On a tracked carrier, each travel motor is flanged to the inner plate of its track beam, and this part ties that plate to the chassis web around the motor; the two faces are parallel and 130 mm apart. About the motor's axis it must clear a body 160 mm in diameter and nine M12 cap screws on a 192 mm circle, whose 18 mm heads are tightened from the web's side. The track pulls with up to 14 kN in a plane 220 mm outside the web, with 2.7 kN m of drive torque, in mud and water; 12 are needed a year.

The plate alone would flex under a pull that acts well outside it, so the link to the web should resist bending and torque together. A closed round tube does both and leaves the motor reachable through the web.

The screw heads reach out to a 210 mm circle. A 220 mm bore clears them by 5 mm all round. With an 8 mm wall the outside is 236 mm and the section modulus about 316 cm³. If the tube took the whole moment at the web, 14 kN × 0.22 m = 3.1 kN m, it would see 10 MPa; the torque adds about 4 MPa in shear.

It is a strip of S355, laser cut, rolled and welded along its seam. Both ends are square and plain, 130 mm apart, for a weld all round to each plate. At twelve a year the rolls need no tooling for this diameter.

The part in CadQuery (millimetres):

```python
"""Drive housing."""

import cadquery as cq

TRACK_Y = 550
BEAM_T = 12
BEAM_GAP = 156
BEAM_IN = TRACK_Y - BEAM_GAP / 2
HOUSING_R, HOUSING_T = 118, 8  # a tube round the travel motor boxes the beam's inner plate to the chassis web
WEB_Y = 324
WEB_T = 12

HOUSING_L = BEAM_IN - BEAM_T - WEB_Y - WEB_T / 2

result = (
    cq.Workplane("XY")
    .circle(HOUSING_R)
    .circle(HOUSING_R - HOUSING_T)
    .extrude(HOUSING_L)
)
```
